Pleated paper filters clog quickly when hair and fluff reach them. This piece keeps the coarse dirt in the bin of a robot vacuum cleaner, below the filter, and lets the air through.

It belongs on the flat underside of the filter's plastic frame. Datum is the middle of that face. The frame has three windows, each 46 mm wide and 79 mm long, centred at x = -48.5, 0 and 48.5; the bars between them are 2.5 mm wide. The frame rests on ribs of the bin, which touch its underside beyond x = ±74.7 at y = -33, 0 and 33. Nothing may lie between frame and ribs, or the filter sits crooked and leaks.

Air flows upward. The customer knocks the filter out over a waste bin and brushes the face clean. Yearly need: 100,000.

The job is to pass air and stop hair, over three windows that together span 143 x 79 mm. One piece of woven fabric covers all three; separate ones would have only the 2.5 mm bars to share between their edges.

I make it 148 x 84 mm, which laps the outer edges of the windows by 2.5 mm all round. That is the land for the glue, and the bars hold it in the middle as well. At x = ±74 it ends 0.7 mm short of the bin's ribs, so the frame still sits directly on them.

The fabric is 0.3 mm thick, and its outer face is flat and free of pockets, so it brushes clean. Corners have a 2 mm radius, so there is no sharp tip to lift when it is brushed.

A plain outline in thin sheet is cut on a steel-rule die.

The model, in CadQuery:

```python
"""Mesh screen. The brief's datum lies at (0, -43, 0.3) here; the upper face, z = 0.3, is glued to the frame."""

import cadquery as cq

BIN_X = 81.5
BIN_Y = (-90.5, 4.5)

x0, x1 = -BIN_X + 7.5, BIN_X - 7.5
y0, y1 = BIN_Y[0] + 5.5, BIN_Y[1] - 5.5
radius = 2
thickness = 0.3

result = (
    cq.Workplane("XY")
    .center((x0 + x1) / 2, (y0 + y1) / 2)
    .rect(x1 - x0, y1 - y0)
    .extrude(thickness)
    .edges("|Z")
    .fillet(radius)
)
```
